Between thumb button and seal, this part drives and guides the plunger of a 100 mL syringe in a 35 mm glass bore. Zero is the floor inside the cup-shaped PTFE seal, which bears on the part's front end. The cup is 33.4 mm inside up to 7 mm, then has a 32.5 mm bead up to 9.5 mm that must snap on and hold about 120 N of pull. Its sealing land, at 2.3 to 2.8 mm, needs a 30 x 2 mm O-ring beneath it. At full draw the straight bore ends at 41 mm; with the plunger home, the barrel's flange ends at 148.5 mm and fingertips need 10 mm behind it. The button has a 29.9 mm plug, 12 mm long, and a 2.5 mm hole right through it to the open air. Push reaches 700 N, with 10 N sideways at the button when worked by hand. Trapped air must escape, and mass stay under 180 g. 2,000 a year.

The mass limit decides the form: aluminium 6061-T6, turned from bar and bored 29 mm to a depth of 145 mm. It weighs about 55 cm³ × 2.7 = 148 g. The wall is 2.9 mm, and 2.4 mm at the button's socket, where 700 N makes about 2.9 MPa.

The body is its own bearing. It is 34.8 mm across, with a 0.03 mm PTFE coat so that no metal rubs the glass, and runs with 0.07 mm a side. At full draw 31 mm of it is still in the bore.

At the front, a 33.42 mm pilot grips and backs the cup. A 30.1 mm groove holds the O-ring at about 17% squeeze. A 33.2 mm barb ends at 6.85 mm and catches the bead, and a 32.3 mm neck clears it.

The rear end stands at 160.5 mm, 12 mm behind the flange. Its 30 mm socket is 13 mm deep, so the button seats on the end face. A 2.5 mm hole vents the cup.

The model, in build123d:

```python
"""Plunger stem."""

from build123d import *

BORE = 35
GROOVE_W = 2.65
EDGE = 0.3
TIP_L, TIP_FLOOR, CUP_D = 10, 0.5, 33.4
BEAD_D, BEAD_L, SNAP_ROOM = 32.5, 2.5, 0.15  # the bead snaps behind the stem's barb
PILOT_D, PILOT_L = CUP_D + 0.02, 1  # grips the tip, and backs its wall ahead of the land against pressure and cold
GROOVE_D = 30.1
BARB_D, BARB_AT = CUP_D - 0.2, TIP_L - TIP_FLOOR - BEAD_L - SNAP_ROOM  # leaves the wall room to give
NECK_D, SPIGOT_L = BEAD_D - 0.2, TIP_L - TIP_FLOOR + 0.1
STEM_D, STEM_L = BORE - 0.2, 160.5  # the stem's black PTFE coat runs in the bore and guides the plunger
HOLLOW_D, HOLLOW_L, SOCKET_D, SOCKET_L = 29, 145, 30, 13
VENT_D, CENTRE_D = 2.5, 4  # vents the tip through stem and button

back, floor, socket = PILOT_L + GROOVE_W, STEM_L - HOLLOW_L, STEM_L - SOCKET_L
with BuildPart() as stem:
    with BuildSketch() as section:
        Polygon((0, PILOT_D / 2), (0, CENTRE_D / 2), ((CENTRE_D - VENT_D) / 2, VENT_D / 2), (floor, VENT_D / 2),
                (floor, HOLLOW_D / 2), (socket, HOLLOW_D / 2), (socket, SOCKET_D / 2), (STEM_L, SOCKET_D / 2),
                (STEM_L, STEM_D / 2), (SPIGOT_L, STEM_D / 2), (SPIGOT_L, NECK_D / 2), (BARB_AT, NECK_D / 2), (BARB_AT, BARB_D / 2),
                (back, BARB_D / 2), (back, GROOVE_D / 2), (PILOT_L, GROOVE_D / 2), (PILOT_L, PILOT_D / 2), align=None)
        chamfer(section.vertices().group_by(Axis.Y)[-1].sort_by(Axis.X)[0], EDGE)
        chamfer(section.vertices().group_by(Axis.X)[-1], EDGE)
        chamfer(section.vertices().group_by(Axis.X)[0].sort_by(Axis.Y)[-1], EDGE)
    revolve(axis=Axis.X)

result = stem.part
```
